The camera on our pan-tilt head needs a floor to stand on. Distances are from the tilt axis, in mm.

Two side brackets support it from below, from 35 outward either side of the middle and 25 to front and rear. Their M3 threads are at (±40, ±14).

A 5 mm riser under the camera has M3 threads at x = ±11.5, 24 and 56 behind the axis. Two 1/4-20 screws, normally 34 and 50 behind it, come up from below through your piece. To balance the camera they must slide together, 9.5 forward and 14.5 back, without letting it twist.

The payload is 1 kg, with its centre at most 15 ahead of the axis, and the picture must not sag noticeably. The underside swings 27 below the axis over a dished bridge, whose floor, 36 wide, lies 83 below the axis; its shoulders, from 37 outward, lie 63 below. We build 300 a year.

Sag decides the thickness. The payload's 9.8 N acts up to 40 mm ahead of the brackets' rear edge, so about 0.4 N m bends the sheet behind them. In 3 mm aluminium a 40 mm length turns by less than 0.1° even without the riser's help, which the picture doesn't show.

I cut it flat from 5052-H32 by laser, 91 x 144 mm. The ends taper to 24 mm. They swing on a 77 mm radius, below the bridge's shoulders, so they must pass through its 36 mm wide dish.

One slot, 6.6 mm wide, takes both 6.35 mm camera screws. Two screws in one slot key the camera straight, and the slot's ends limit the balance travel. It leaves 4.2 mm of metal at the rear.

Bracket screws are sunk from above and riser screws from below, so both faces stay flat. It is tumbled and powder coated.

CAD program (CadQuery, mm):

```python
"""Platform. The origin lies 27 straight below the tilt axis, on the underside; y points to the rear and z up."""

import cadquery as cq

M3_CLEAR = 3.4
M3_SINK = 5.5
PLATFORM_T = 3
PLATFORM_OUTLINE = [(45.6, 38.3), (12, 72)]
PLATFORM_SCREWS = [(x, y) for x in (-40, 40) for y in (-14, 14)]
SLIDE, SLOT_W = (-9.5, 14.5), 6.6  # two 1/4-20 UNC camera screws of ISO 1222 stand in line in one slot, which keys the camera
PAD_SCREWS = [(-11.5, 24), (11.5, 24), (-11.5, 56), (11.5, 56)]
CAMERA_SCREW_Y = (34, 50)
SLOT_ENDS = [y + slide for y, slide in zip(CAMERA_SCREW_Y, SLIDE)]


def mirrored(half):
    """A closed outline from its right half, given from the bottom up."""
    return [*half, *[(-x, y) for x, y in reversed(half)]]


top = cq.Workplane("XY", origin=(0, 0, PLATFORM_T))
underside = cq.Workplane(cq.Plane(origin=(0, 0, 0), xDir=(-1, 0, 0), normal=(0, 0, -1)))

platform = (
    cq.Workplane("XY")
    .polyline(mirrored([*[(x, -y) for x, y in reversed(PLATFORM_OUTLINE)], *PLATFORM_OUTLINE]))
    .close()
    .pushPoints([(0, sum(SLOT_ENDS) / 2)])
    .slot2D(SLOT_ENDS[1] - SLOT_ENDS[0] + SLOT_W, SLOT_W, 90)
    .extrude(PLATFORM_T)
    .copyWorkplane(top)
    .pushPoints(PLATFORM_SCREWS)
    .cskHole(M3_CLEAR, M3_SINK, 90)
    .copyWorkplane(underside)
    .pushPoints([(-x, y) for x, y in PAD_SCREWS])
    .cskHole(M3_CLEAR, M3_SINK, 90)
)

result = platform
```
